Dust must not escape past the lid of a sandblast cabinet, and this part seals one sloping side of it, left or right. It is fixed under the lid and closes on the side wall's folded flange, which is flat from 580 to 607 mm from the cabinet's middle and stops 3.7 mm below the lid; up the slope from the lid's front bend, it has to fill the space between the front seal's edge at 24 mm and the top seal's edge at 365 mm. Two hand latches close the lid against all its seals, so this one may push back with 30 N at most, and 6,000 are needed a year.

A 3.7 mm gap with some unevenness in folded sheet calls for a soft strip that starts thicker. I use 5 mm foam, which is squeezed by 1.3 mm, or 26%. It still touches where the gap opens to 4.5 mm.

The strip is 18 mm wide. Its outer edge lies at 607 mm, where the flange's flat begins, and its inner edge at 589 mm, so 9 mm of flange remains if the lid sits a little to one side. The length is 341 mm, to butt against the front and top seals without a gap.

Soft EPDM foam presses with roughly 4 kPa at this squeeze. Over the strip that makes 18 × 341 mm × 0.004 N/mm² = 25 N, within the limit.

It is a plain rectangle, cut on a steel-rule die from self-adhesive sheet, and the same piece fits both sides.

The model, in build123d:

```python
"""Lid seal side, about its own middle: x runs across the cabinet, y up the lid's slope. z = 0 is the face that meets the flange; the opposite face sticks to the lid."""

from math import cos, radians, sin, tan
from build123d import *

ROOF_Z = 1490
SHEET = 1.5  # thickness of the lid's sheet
FOAM = 5
LID_Z = 1270
LID_SLOPE = 36
PIANO = dict(length=1216, width=14, sheet=1, radius=3, knuckles=39)
SEAL_WIDTH = 18
SEAL_FRONT_S = 6


def sind(angle):
    return sin(radians(angle))


def cosd(angle):
    return cos(radians(angle))


def tand(angle):
    return tan(radians(angle))


def spot(place, x=0, y=0, z=0):
    """A point of a placed piece, in the product."""
    return (place * Pos(x, y, z)).position


def way(place, x=0, y=0, z=1):
    """A direction of a placed piece, in the product."""
    return spot(place, x, y, z) - spot(place)


def contour(corners):
    """A closed wire through corners (x, y) or (x, y, radius)."""
    points, runs = [Vector(c[0], c[1]) for c in corners], []
    for k, (corner, point) in enumerate(zip(corners, points)):
        back, on = (points[k - 1] - point).normalized(), (points[(k + 1) % len(points)] - point).normalized()
        radius, half = corner[2] if len(corner) > 2 else 0, back.get_angle(on) / 2
        crown = point + (back + on).normalized() * (radius / sind(half) - radius) if radius else None
        runs.append((point + back * (radius / tand(half)), crown, point + on * (radius / tand(half))))
    edges = []
    for k, (start, crown, end) in enumerate(runs):
        if (start - runs[k - 1][2]).length > 1e-5:
            edges.append(Edge.make_line(runs[k - 1][2], start))
        if crown is not None:
            edges.append(Edge.make_three_point_arc(start, crown, end))
    return Wire(edges)


def oblong(width, height, radius=0, at=(0, 0)):
    return [(at[0] + a * width / 2, at[1] + b * height / 2, *([radius] if radius else [])) for a, b in ((-1, -1), (1, -1), (1, 1), (-1, 1))]


def pad(corners, start, end, at=Location(), mode=Mode.ADD, taper=0):
    """Extrudes an outline between two heights."""
    with BuildSketch(Plane(at).offset(start)) as sketch:
        add(Face(contour(corners)))
    return extrude(sketch.sketch, amount=abs(end - start), dir=way(at) * (end - start), taper=taper, mode=mode)


def pocket(corners, start, end, at=Location(), taper=0):
    return pad(corners, start, end, at, Mode.SUBTRACT, taper)


PIANO_RISE = PIANO["radius"] - PIANO["sheet"] - SHEET
PIANO_S = (ROOF_Z + PIANO["radius"] - LID_Z - PIANO_RISE * cosd(LID_SLOPE)) / sind(LID_SLOPE)
SEAL_TOP_S = PIANO_S - PIANO["width"]
width = SEAL_WIDTH
height = SEAL_TOP_S - SEAL_FRONT_S - SEAL_WIDTH
thick = FOAM
radius = 0
opening = None

with BuildPart() as sheet:
    pad(oblong(width, height, radius), 0, thick)
    if opening:
        pocket(oblong(*opening), 0, thick)

result = sheet.part
```
